On the outside of a toy's rear leg, a 7 mm hole gives a screwdriver access to the hub screw, and it has to be covered for good so that a child of three can't pick the cover off. The ABS leg's gently curved skin is sunk 0.65 mm round the hole, and a gold ring of 20.4 mm bore, standing 0.5 mm above the skin, lies in that recess, centred 1 mm ahead of the hole. Styling wants a straight raised mark at 25 degrees to the horizontal. The number is 100,000 a year.

The cover must not come off, and must show its mark at the right angle. It is a small ABS moulding, so that it bonds to the leg with cement.

The disc is 20 mm across, which leaves 0.2 mm to the ring all round. It follows the leg's curve, sits 0.6 mm deep in the recess and stands 0.7 mm above the skin. That is only 0.2 mm above the ring, too little for a fingernail.

A hollow spigot, 6.95 mm at its end with a wall of about 1 mm, goes into the screwdriver hole and adds a cemented wall to the bond under the disc. Hole and ring are 1 mm out of line, which sets the mark's angle only roughly: the 0.2 mm gap lets the cap turn about 11 degrees either way (2 x asin(0.2 / 2)). The cap alone would therefore miss the right angle. Until the cement has set, a jig seated on the leg holds the bar at 25 degrees; a slot 2.2 mm wide leaves it little more than 1 degree of play. The jig is an assembly tool and still has to be drawn; the program below builds only the cap. The mark is a bar 2 mm wide and 11 mm long, 0.6 mm above the disc.

CAD program (CadQuery, mm):

```python
"""Left hip cap, drawn in its place on the leg: x runs outward along the screwdriver hole's axis, from about 14 mm under the skin; -y is ahead and z is up."""

from math import cos, hypot, pi, radians, sin, tan
import cadquery as cq

DRAFT = 0.7
SEAM = 0.05
GROOVE_W = 2
HINDLEG = ((-70, -15, 6, 9, 12.5, 0.22), (-58, -18, 6, 10.5, 15.5, 0.22), (-47, -12, 9, 9, 13, 0.18), (-38, -5, 14, 7.5, 12, 0.15), (-28, -11, 17, 7, 13, 0.15),
           (-14, -18.5, 20, 6.5, 16, 0.2), (2, -18.5, 20, 6.4, 14, 0.22), (15, -12, 12.5, 6, 9.5, 0.18), (22, 0))
CAP_AT = (-1, 0)
CAP_D = 20
BAR_TURN = 25
TRIM_SUNK = 0.6
CAP_PROUD = 0.7
ACCESS_D, CAP_SPIGOT = 7, 11.6  # each cap is cemented in the hole over its leg's screw, so that no small part comes off
SLOPE = tan(radians(DRAFT))


def smooth(knots, rows):
    """The natural cubic spline through rows of numbers, as a function of the distance along them."""
    steps = [b - a for a, b in zip(knots, knots[1:])]
    bends = [[0.0] * len(rows[0]) for _ in rows]
    for _ in range(25):
        for i, (g, h) in enumerate(zip(steps, steps[1:]), 1):
            bends[i] = [(6 * ((c - b) / h - (b - a) / g) - g * p - h * q) / (2 * (g + h)) for a, b, c, p, q in zip(*rows[i - 1:i + 2], bends[i - 1], bends[i + 1])]

    def row(s):
        i = min(max(sum(k <= s for k in knots) - 1, 0), len(steps) - 1)
        t = (s - knots[i]) / steps[i]
        return [a * (1 - t) + b * t + steps[i] ** 2 / 6 * (p * ((1 - t) ** 3 - 1 + t) + q * (t ** 3 - t)) for a, b, p, q in zip(*rows[i:i + 2], *bends[i:i + 2])]
    return row


def ring(points):
    return cq.Wire.assembleEdges([cq.Edge.makeSpline(points, periodic=True, parameters=list(range(len(points) + 1)))])


def body(rows, inset=0.0, sections=28, points=20):
    """A smooth solid lofted through rows of sections up to a tip, or what lies inset mm under its surface."""
    table = [(r[0], (r[1] + r[2]) / 2, (r[2] - r[1]) / 2, (r[4] - r[3]) / 2, (r[4] + r[3]) / 2, r[5]) for r in rows[:-1]]
    past_tip = [(a, b, -c, -d, -e, f) for a, b, c, d, e, f in table[::-1]]
    table, knots = table + [(*rows[-1], 0, 0, 0, 0)] + past_tip, [0]
    for a, b in zip(table, table[1:]):
        knots.append(knots[-1] + hypot(b[0] - a[0], (b[2] + b[4] - a[2] - a[4]) / 2))
    row, last = smooth(knots, table), knots[len(rows) - 1] - 1

    def point(s, turn):
        at, middle, high, offset, wide, full = row(s)
        u, v = cos(turn) * (1 + full * sin(turn) ** 2), sin(turn) * (1 + full * cos(turn) ** 2)
        return cq.Vector(wide * v + offset * v * v, middle + high * u, at)

    wires = []
    for i in range(sections):
        s, outline = last * i / (sections - 1), []
        for turn in (2 * pi * (j / points - 0.15) for j in range(points)):
            inward = (point(s, turn + 0.01) - point(s, turn - 0.01)).cross(point(s + 0.1, turn) - point(s - 0.1, turn)).normalized()
            outline.append(point(s, turn) + inward * inset)
        if i in (0, sections - 1):
            level = sum(p.z for p in outline) / points
            outline = [cq.Vector(p.x, p.y, level) for p in outline]
        wires.append(ring(outline))
    return cq.Solid.makeLoft(wires)


def layer(zone, outer, inner):
    """What lies in the zone between two depths under the leg's skin."""
    return zone.intersect(body(HINDLEG, outer)).cut(body(HINDLEG, inner))


def make_left_hip_cap():
    start = cq.Workplane("YZ", origin=(1, *CAP_AT))
    cap = layer(start.circle(CAP_D / 2).extrude(29), -CAP_PROUD, TRIM_SUNK)

    # the raised bar
    bar = layer(start.slot2D(9 + GROOVE_W, GROOVE_W, BAR_TURN).extrude(29), -CAP_PROUD - 0.6, 0)

    # off the cap's middle, which sets the bar's angle roughly; a jig does the rest
    outside, inside, growth = (ACCESS_D - SEAM) / 2, (ACCESS_D - 2.4) / 2, SLOPE * (25 - CAP_SPIGOT)
    spigot = (
        cq.Workplane("XY")
        .polyline([(CAP_SPIGOT, inside + growth), (CAP_SPIGOT, outside), (25, outside + growth), (25, inside)])
        .close()
        .revolve(360, (0, 0, 0), (1, 0, 0))
        .intersect(body(HINDLEG))
    )
    return cap.union(bar).union(spigot)


result = make_left_hip_cap()
```
